- Job: the bearing on which a plastic tool pocket tips through 90° and back, in about 0.5 s each way.
- Runs on a fixed steel pin, 8 f7, that passes right through.
- Sits in a boss of glass-filled polyamide, 32 mm long and 19.5 mm across at its ends. The body is moulded round the bearing, and a mould pin of 7.98 mm closes each end.
- The boss stands between two bracket cheeks 33 mm apart.
- Load: up to 1,060 N square to the pin, at the middle of the length, while a changer arm pulls the tool out.
- Grease is applied only when the pocket is hung on its pin. Coolant mist, 0 to 50 °C.
- 30,000 a year.

Slow swings under load, with grease only at fitting, suit phosphor bronze on a steel pin. The bush is turned from bar and reamed right through to 8 H7 in one chucking, so one stock reamer sets the fit.

It is 32 mm long, the full length of the boss, so the mould's faces can shut against its ends, while the two mould pins enter the bore and keep plastic out of it. A groove of 9 mm diameter and 5 mm length in the middle of the bore stores grease. What remains carries 1,060 / (8 × 26.4) = 5 MPa.

The outside is 12 mm. That leaves a 2 mm wall, 1.5 mm at the groove, and nearly 4 mm of polyamide round it. A knurl rolled on the outside while turning keys it in the plastic; the drawn surface is plain. Chamfers of 0.3 mm at the bore's mouths lead the pin in.

The part in CadQuery (millimetres):

```python
"""Pivot bush."""

import cadquery as cq

BOSS_Y = 16
BUSH_D, BUSH_BORE, BUSH_L, BUSH_EDGE = 12, 8, 2 * BOSS_Y, 0.3  # 8 H7 for the magazine's pivot pin
GREASE_D = 9
GREASE_L = 5

bush = (
    cq.Workplane("XY")
    .cylinder(BUSH_L, BUSH_D / 2)
    .faces(">Z")
    .workplane()
    .hole(BUSH_BORE)
    .edges(cq.selectors.RadiusNthSelector(0))
    .chamfer(BUSH_EDGE)
    .cut(cq.Workplane("XY").cylinder(GREASE_L, GREASE_D / 2))
)

result = bush
```
